Needed: the rotating top of a drone motor that turns clockwise seen from above, 20,100 rpm, 6,000 a year. Heights are from the motor's underside.

Below it: a 2.99 mm hardened shaft, ground h5, whose upper end is at 16.3, with a nose that tapers to 2.39 mm over the last 0.8 mm, and which has no other hold on this part; a 4.3 mm shim on the upper bearing, top at 11.5; a stator 22 mm across, whose windings reach 12.0. A steel ring, bore 25.9 and outside 27.9, hangs from it with its top at 12.8. Inside the ring sit 14 magnets, each 4.4 wide, between radii 11.25 and 12.93, tops at 10.9; they must be evenly spaced.

Above it: a propeller hub, 11.6 across, 6 high, bore 5.03 with a 0.4 mm chamfer at its lower end, its underside at 17, clamped by an M5 nut with 7.2 mm of thread. Thrust is 3.1 N, torque up to 50 mN m. Cooling air must pass through.

Hub, ring and shaft must run true to each other, so one turned piece locates all three. It is 7075, because its 5 mm stub takes the propeller's blows in a crash.

The stub is solid, 12 mm long, with a 0.4 mm radius at its root. Its top 7.5 mm has a left-hand M5: a propeller that slips on a clockwise rotor then tightens its nut. The shaft hole is reamed to 2.97 mm and ends on a flat floor 0.7 mm below the hub's seat. It grips the shaft over 3.8 mm.

A 25.94 mm spigot takes the ring, 0.04 mm tight at nominal size. Fourteen notches in its lower edge, 4.5 mm wide and 0.8 mm deep, space the magnets. The recess clears the windings by 1 mm.

Four large windows and four small notches are milled through the shallow cone for air. They stop at 12.7, so the spigot stays a whole ring.

CAD program (build123d, mm):

```python
"""Clockwise bell. The clockwise and the anticlockwise bell differ only in the hand of the stub's thread."""

import math
from build123d import *

MOTOR_R = 13.95
TUBE_TOP = 11.2
LEAD_IN = 0.3
STATOR_Z = 6.4
STATOR_H = 4
RING_TOP = 12.8
RING_WALL = 1
PRESS = 0.04
MAGNETS = 14
MAGNET_H = 5
MAGNET_W = 4.4
MAGNET_TOP, MAGNET_SEAT = STATOR_Z + (STATOR_H + MAGNET_H) / 2, (MAGNET_W + 0.1, 0.8)  # width and depth of the notches that space the magnets
SPIGOT_Z = MAGNET_TOP - MAGNET_SEAT[1]
SPIGOT_BORE_R = 11.6
SHIM_T = 0.3
BELL_UNDER, BOSS_R, BOSS_Z = 13, 4.5, TUBE_TOP + SHIM_T  # the recess over the windings and the boss that grips the shaft
BELL_RIM, BELL_TOP, BELL_SEAT_R, BELL_SILL = 13.4, 17, 5.8, 12.7
BELL_WINDOW, BELL_NOTCH = (9.2, 3.2, 15), (11.4, 2.25)  # centre radius, end radius, flare of the flanks
STUB_D = 5
STUB_L = 12
STUB_ROOT = 0.4
SHAFT_HOLE_D = 2.97
SHAFT_ENDS = (-2.3, 16.3)
SHAFT_DRILL_D, SHAFT_REAM = 2.85, SHAFT_ENDS[1] - 0.5
UP = (Align.CENTER, Align.CENTER, Align.MIN)


def cos(degrees):
    return math.cos(math.radians(degrees))


def sin(degrees):
    return math.sin(math.radians(degrees))


def tan(degrees):
    return math.tan(math.radians(degrees))


def rounded(corners, radius=0):
    """A polygon whose corners are (x, y) or (x, y, radius)."""
    points = [c[:2] for c in corners]
    if sum(a[0] * b[1] - b[0] * a[1] for a, b in zip(points, points[1:] + points[:1])) < 0:
        points.reverse()
    with BuildSketch(mode=Mode.PRIVATE) as sketch:
        Polygon(*points, align=None)
        for x, y, *own in corners:
            if r := (own[0] if own else radius):
                fillet(sketch.vertices().sort_by_distance((x, y, 0))[0], r)
    return sketch.sketch


def bell_windows():
    (centre, end, flare), (notch, notch_r) = BELL_WINDOW, BELL_NOTCH
    touch, reach = (centre - end * sin(flare), end * cos(flare)), MOTOR_R + 5
    mouth = (reach, touch[1] + (reach - touch[0]) * tan(flare))
    with BuildSketch(mode=Mode.PRIVATE) as window:
        with BuildLine():
            Polyline(touch, mouth, (mouth[0], -mouth[1]), (touch[0], -touch[1]))
            ThreePointArc((touch[0], -touch[1]), (centre - end, 0), touch)
        make_face()
    with BuildSketch(mode=Mode.PRIVATE) as sketch:
        with PolarLocations(0, 4):
            add(window.sketch)
        with PolarLocations((notch + reach) / 2, 4, 45):
            SlotCenterToCenter(reach - notch, 2 * notch_r)
    return sketch.sketch


SPIGOT_R = MOTOR_R - RING_WALL + PRESS / 2
STUB_TOP = BELL_TOP + STUB_L

hole, drill, stub, floor, (seat_w, seat_h) = SHAFT_HOLE_D / 2, SHAFT_DRILL_D / 2, STUB_D / 2, SHAFT_ENDS[1], MAGNET_SEAT
with BuildPart() as bell:
    with BuildSketch(Plane.XZ):
        add(rounded([(0, STUB_TOP), (0, floor), (drill, floor), (drill, SHAFT_REAM), (hole, SHAFT_REAM), (hole, BOSS_Z + 0.2), (hole + 0.2, BOSS_Z), (BOSS_R, BOSS_Z), (BOSS_R, BELL_UNDER),
                     (SPIGOT_BORE_R, BELL_UNDER), (SPIGOT_BORE_R, SPIGOT_Z), (SPIGOT_R - LEAD_IN, SPIGOT_Z), (SPIGOT_R, SPIGOT_Z + LEAD_IN), (SPIGOT_R, RING_TOP), (MOTOR_R, RING_TOP),
                     (MOTOR_R, BELL_RIM), (BELL_SEAT_R, BELL_TOP), (stub, BELL_TOP, STUB_ROOT), (stub, STUB_TOP - 0.6), (stub - 0.6, STUB_TOP)]))
    revolve(axis=Axis.Z)
    extrude(Plane.XY.offset(BELL_SILL) * bell_windows(), BELL_TOP - BELL_SILL, mode=Mode.SUBTRACT)
    with Locations((0, 0, SPIGOT_Z)), PolarLocations(SPIGOT_BORE_R, MAGNETS):
        Box(4, seat_w, seat_h, align=UP, mode=Mode.SUBTRACT)

result = bell.part
```
